In a servo motor's holding brake, a thin disc must turn with the shaft yet slide along it. The hub between them is the part to design.

Distances run from a 28 mm shoulder on the shaft:
- Shaft 24.97 mm, with a circlip groove starting at 26 mm. An 8 x 7 x 22 mm key, centred at 13 mm, stands 3 mm proud.
- The disc is steel, 3 mm thick, at 18.8 to 21.8 mm, and floats 0.3 mm toward the shoulder. It has 24 internal teeth of module 2, 20 degrees, with a bore of 45.2 mm.
- Up to 9 mm from the shoulder the hub turns inside a 44 mm bore.
- It is fitted last, from the circlip's end, through rings with a 54 mm bore.
- The brake slips at 47 N m at most. Play at the teeth: no more than 0.15 mm on the pitch circle.
- Yearly need: 2,000.

Forty-seven newton metres at the key is 47 / 0.0125 = 3.8 kN on about 14 × 3 mm, or 90 MPa. C45 takes that without hardening.

The blank is turned, 26 mm long, to fill the space between shoulder and circlip. The keyway is broached, and the teeth are hobbed on the finished bore so that they run true to it. They are cut 0.1 mm thin, which lets the disc slide and stays within the play allowed.

The teeth are 52 mm over the tips and pass the 54 mm rings. They cover only the last 15 mm, which spans the disc and its float. The first 11 mm is a plain neck of 40 mm: it clears the 44 mm bore, and being smaller than the tooth roots, at 43, it lets the hob run out. The neck still has 3.7 mm of steel outside the keyway's corners. One tooth stands over the keyway.

CAD program (FreeCAD, mm):

```python
"""Brake hub."""

import math
import FreeCAD as App
import Part
from FreeCAD import Vector

LEAD_IN = 0.5
HUB_BORE = 25
HUB_L = 26
HUB_TEETH_L = 15
HUB_NECK_D = 40
HUB_MODULE = 2
HUB_TEETH = 24
HUB_BACKLASH = 0.1
KEY_W = 8
HUB_KEYWAY = 3.3


def tan(degrees):
    return math.tan(math.radians(degrees))


def polar(radius, degrees):
    return Vector(radius * math.cos(math.radians(degrees)), radius * math.sin(math.radians(degrees)), 0)


def chamfered(corners):
    """The points (diameter, z) of a turned section, with its chamfers worked out."""
    points = []
    for k, (d, z, *cut) in enumerate(corners):
        for other in (corners[k - 1], corners[(k + 1) % len(corners)]) if cut else ():
            part = cut[0] / math.hypot((other[0] - d) / 2, other[1] - z)
            points.append((d + (other[0] - d) * part, z + (other[1] - z) * part))
        points += [] if cut else [(d, z)]
    return points


def half_section(corners):
    points = [Vector(d / 2, 0, z) for d, z in chamfered(corners)]
    return Part.Face(Part.makePolygon(points + points[:1]))


def spline_outline(thicker, root_r, tip_r):
    """Involute teeth of 20 degrees, one of them on the X axis."""
    pitch_r = HUB_MODULE * HUB_TEETH / 2
    base_r = pitch_r * math.cos(math.radians(20))

    def flank(r, side, tooth):
        roll = math.acos(min(base_r / r, 1))
        half = (math.pi * HUB_MODULE / 2 + thicker) / 2 / pitch_r + tan(20) - math.radians(20) - math.tan(roll) + roll
        return polar(r, 360 * tooth / HUB_TEETH + side * math.degrees(half))

    arcs = []
    for k in range(HUB_TEETH):
        tip_middle = polar(tip_r, 360 * k / HUB_TEETH)
        root_middle = polar(root_r, 360 * (k + 0.5) / HUB_TEETH)
        arcs += [
            Part.Arc(flank(root_r, -1, k), flank(pitch_r, -1, k), flank(tip_r, -1, k)),
            Part.Arc(flank(tip_r, -1, k), tip_middle, flank(tip_r, 1, k)),
            Part.Arc(flank(tip_r, 1, k), flank(pitch_r, 1, k), flank(root_r, 1, k)),
            Part.Arc(flank(root_r, 1, k), root_middle, flank(root_r, -1, k + 1)),
        ]
    return Part.Face(Part.Wire([arc.toShape() for arc in arcs]))


HUB_PITCH_R = HUB_MODULE * HUB_TEETH / 2
HUB_TIP_D = 2 * (HUB_PITCH_R + HUB_MODULE)
HUB_BLANK = [(HUB_BORE, 0, LEAD_IN), (HUB_NECK_D, 0, LEAD_IN), (HUB_NECK_D, HUB_L - HUB_TEETH_L), (HUB_TIP_D, HUB_L - HUB_TEETH_L, LEAD_IN), (HUB_TIP_D, HUB_L, 1), (HUB_BORE, HUB_L, 0.3)]

teeth = spline_outline(-HUB_BACKLASH, HUB_PITCH_R - 1.25 * HUB_MODULE, HUB_TIP_D / 2 + 0.1)
hub = half_section(HUB_BLANK).revolve(Vector(0, 0, 0), Vector(0, 0, 1), 360)
# The seam of the turned faces goes in a gap between teeth, within the keyway
hub.rotate(Vector(0, 0, 0), Vector(0, 0, 1), 180 / HUB_TEETH)
hub = hub.common(teeth.extrude(Vector(0, 0, HUB_L)))
hub = hub.cut(Part.makeBox(HUB_BORE / 2 + HUB_KEYWAY, KEY_W, HUB_L, Vector(0, -KEY_W / 2, 0)))

result = hub
Part.show(result)
```
